- The fixed core of a drone's outrunner motor: it holds the stator and both shaft bearings.
- Datum: the mount's flat top, z up, on the motor's axis.
- Mount: 58 mm wide across y, with M4 screws from below at x = ±16, y = ±24.5, reaching z = 10.
- Bearings: two 6901 (24 mm outside, 6 mm wide), at z = 3 to 9 and 17 to 23.
- Stator: bore 68 H7, from z = 6 to 22, to be bonded. Its winding overhangs 2 mm at each end, outward from 38 mm radius, and needs cooling air.
- A magnet ring, 97 mm inside, spins round the stator with a 0.5 mm air gap.
- Three 4.5 mm leads come up at x = 41, y = 0 and ±7.
- Load: 163 N upward, 7 N m peak torque. Heat from the winding; rain.
- 1,800 a year.

The air gap is only 0.5 mm, so stator and bearings must share one axis. A turned piece does that best. I take 6061-T6, which also draws heat out of the winding.

The bearing seats are bored to N7 for a press fit, one from each end. Between them a 21 mm waist leaves a shoulder for each bearing. The stator seat is 67.96 mm, which leaves 0.025 to 0.085 mm for the bond, and a 72 mm step sets the stator's height.

A 3 mm flange, 94 mm across, covers most of the underside, just below the magnet ring. Ten 8 mm holes in it let air in under the winding. They sit in two groups where the flange overhangs the mount, so the mount doesn't cover them. Three 5.5 mm holes pass the leads.

The core has metal to spare: six 15 mm holes lighten it and still leave 3 mm round the bearings. The four M4 threads are 11.5 mm deep.

The model, in build123d:

```python
"""Motor base. Here the mount's flat top lies at z = 38 (MOUNT_TOP), so every height is 38 more than from the datum."""

import math
from functools import cache
from build123d import *

SIDES = (1, -1)
CORNERS = ((1, -1), (1, 1), (-1, 1), (-1, -1))
TAP_DRILL = {3: 2.5, 4: 3.3, 5: 4.2}
PITCH = {3: 0.5, 4: 0.7, 5: 0.8, 6: 1}
LEAD_IN = 0.4  # the chamfer at the mouth of a bore
MOUNT_TOP = 38
POD_Y = 24.5
MOTOR_SCREW_X = 16
STATOR_BORE = 68
STATOR_Z = 44
STATOR_SEAT = 67.96
BASE_D, BASE_T, BASE_TOP, CORE_HOLE_R, CORE_HOLE_D, PHASE_X, PHASE_STEP, PHASE_HOLE = 94, 3, 61, 22.5, 15, 41, 7, 5.5
VENT_R, VENT_D, VENT_ANGLES = 41.5, 8, range(60, 121, 15)  # air enters under the winding, on both sides of the mount
BEARING_D = 24
BEARING_SEAT = 23.985
BEARING_W = 6
BEARING_ZS = (41, 55)


def sin(degrees):
    return math.sin(math.radians(degrees))


def cos(degrees):
    return math.cos(math.radians(degrees))


def polar(radius, angle):
    return radius * cos(angle), radius * sin(angle)


def section(points, plane=Plane.XZ):
    """The half section (radius, height) of a turned piece."""
    with BuildSketch(plane) as sketch:
        with BuildLine():
            Polyline(*points, close=True)
        make_face()
    return sketch.sketch


def hole(at, along, d, depth, **more):
    return {"at": list(at), "along": list(along), "d": d, "depth": depth, **more}


def tapped(at, along, size, thread, depth=None):
    """A tapped hole; the drill goes three pitches deeper than the thread."""
    return hole(at, along, TAP_DRILL[size], depth or thread + 3 * PITCH[size], tap=size, tap_depth=thread)


def drills(holes):
    """What a table of holes takes away: each with its drill's point, and its thread at the major diameter."""
    tools = []
    for h in holes:
        r, major, thread = h.get("ream", h["d"]) / 2, h.get("tap", 0) / 2, min(h.get("tap_depth", 0), h["depth"])
        side = [(major, 0), (major, thread), (r, thread)] if major else [(r, 0)]
        points = dict.fromkeys([(0, 0), *side, (r, h["depth"]), (0, h["depth"] + 0.6 * r)])
        tools.append(Plane(h["at"], z_dir=h["along"]) * Solid.revolve(section(list(points)).face(), 360, Axis.Z))
    return tools


MOTOR_SCREWS = [(x * MOTOR_SCREW_X, y * POD_Y) for x, y in CORNERS]
BASE_OUTSIDE = [(STATOR_SEAT / 2 - 0.5, BASE_TOP), (STATOR_SEAT / 2, BASE_TOP - 0.5), (STATOR_SEAT / 2, STATOR_Z), (STATOR_BORE / 2 + 2, STATOR_Z),
                (STATOR_BORE / 2 + 2, MOUNT_TOP + BASE_T), (BASE_D / 2, MOUNT_TOP + BASE_T), (BASE_D / 2, MOUNT_TOP)]
BASE_WAIST = BEARING_D / 2 - 1.5
BASE_UPPER_SEAT = [(BEARING_SEAT / 2 + LEAD_IN, BASE_TOP), (BEARING_SEAT / 2, BASE_TOP - LEAD_IN), (BEARING_SEAT / 2, BEARING_ZS[1]), (BASE_WAIST, BEARING_ZS[1])]
BASE_LOWER_SEAT = [(BEARING_SEAT / 2 + LEAD_IN, MOUNT_TOP), (BEARING_SEAT / 2, MOUNT_TOP + LEAD_IN), (BEARING_SEAT / 2, BEARING_ZS[0] + BEARING_W), (BASE_WAIST, BEARING_ZS[0] + BEARING_W)]
BASE_HOLES = [*(tapped((*at, MOUNT_TOP), (0, 0, 1), 4, 11.5) for at in MOTOR_SCREWS),
              *(hole((*polar(CORE_HOLE_R, angle), MOUNT_TOP), (0, 0, 1), CORE_HOLE_D, BASE_TOP - MOUNT_TOP + 1) for angle in (24, 90, 156, 204, 270, 336)),  # for lightness
              *(hole((*polar(VENT_R, side * angle), MOUNT_TOP), (0, 0, 1), VENT_D, BASE_T + 0.5) for side in SIDES for angle in VENT_ANGLES),
              *(hole((PHASE_X, k * PHASE_STEP, MOUNT_TOP), (0, 0, 1), PHASE_HOLE, BASE_T + 1) for k in (-1, 0, 1))]


@cache
def make_motor_base():
    with BuildPart() as base:
        revolve(section([*BASE_OUTSIDE, *BASE_LOWER_SEAT, *reversed(BASE_UPPER_SEAT)]), Axis.Z)
        add(drills(BASE_HOLES), mode=Mode.SUBTRACT)
    return base.part


result = make_motor_base()
```
